- Backs a soft safety bumper across the front of a tracked machine.
- Datum: the bumper's mounting face (x = 0, forward positive), its middle and its mid-height.
- Bumper: 1,200 mm wide, 200 mm high, 12 kg, with M8 threads in its back at y = ±115 and ±340, z = ±40. A 6 mm lead leaves at the centre.
- Support: two upright ribs, 5 mm thick, come from the hull at y = ±285 and can meet the part over 112 mm of height.
- The track belts turn behind it; their lugs reach x = −67.
- Load: a collision at one end presses with up to 1 kN.
- Bolts must be reachable from behind with a spanner.
- Rain, mud, wash-down. 25 pieces a year.

The ends reach 295 mm beyond the ribs, so this is a cantilever and a flat bar would bend. A channel folded from 4 mm S235, open to the rear, is stiff and leaves the bolts in reach.

Its web is 140 mm high, which puts both bolt rows on the flat with room for a socket beside the legs. The legs are 40 mm deep and end 27 mm short of the belts' lugs. With 1 kN at the tip the leg edges see about 85 MPa at the rib.

It is 1,160 mm long, 20 mm short of the bumper at each end, so foam and not steel meets a vine post first. Eight 9 mm holes take the bolts and a 16 mm hole the lead.

The model, in build123d:

```python
"""Bumper beam. A channel across both tracks; x = 0 is its face."""

from build123d import *

X = Vector(1, 0, 0)
Z = Vector(0, 0, 1)
CLEAR = {3: 3.4, 4: 4.5, 5: 5.5, 6: 6.6, 8: 9, 10: 11, 12: 13.5, 16: 17.5}  # clearance holes by thread
TRACK_Y = 485
TRACK_W = 230
BUMPER_HALF = TRACK_Y + TRACK_W / 2
BUMPER_BOLTS = [(y, z) for y in (-340, -115, 115, 340) for z in (-40, 40)]
CHANNEL_H, CHANNEL_LEG, CHANNEL_T = 140, 40, 4


def outline(*corners, mode=Mode.ADD):
    """A polygon in the open sketch; a third number rounds its corner."""
    with BuildSketch() as shape:
        Polygon(*[c[:2] for c in corners], align=None)
        for c in corners:
            if len(c) > 2 and c[2]:
                fillet(shape.vertices().sort_by_distance((c[0], c[1], 0))[0], c[2])
    add(shape.sketch, mode=mode)


def bent(points, t, r):
    """The section of a folded sheet: one face runs through the points, the metal lies to their left, r is the inside radius, or one for each bend."""
    p = [Vector(*q) for q in points]
    left = [Z.cross(b - a).normalized() for a, b in zip(p, p[1:])]
    near, far, insides = [], [], (0, *r, 0) if isinstance(r, tuple) else [r] * len(p)
    for q, a, b, r in zip(p, [left[0], *left], [*left, left[-1]], insides):
        turn, inner = a.cross(b).Z, q + (a + b) * (t / (1 + a.dot(b)))
        radii = (0, 0) if abs(turn) < 1e-9 else (r + t, r) if turn > 0 else (r, r + t)
        near.append((q.X, q.Y, radii[0]))
        far.append((inner.X, inner.Y, radii[1]))
    outline(*near, *far[::-1])


def drill(d, way, depth, *mouths):
    """Holes from their mouths along way."""
    add([Solid.make_cylinder(d / 2, depth, Plane(m, z_dir=way)) for m in mouths], mode=Mode.SUBTRACT)


half = CHANNEL_H / 2
with BuildPart() as beam:
    with BuildSketch(Plane.XZ):
        bent([(-CHANNEL_LEG, -half), (0, -half), (0, half), (-CHANNEL_LEG, half)], CHANNEL_T, 8)
    extrude(amount=BUMPER_HALF - 20, both=True)
    drill(CLEAR[8], -X, CHANNEL_T, *[(0, y, z) for y, z in BUMPER_BOLTS])
    drill(16, -X, CHANNEL_T, (0, 0, 0))

result = beam.part
```
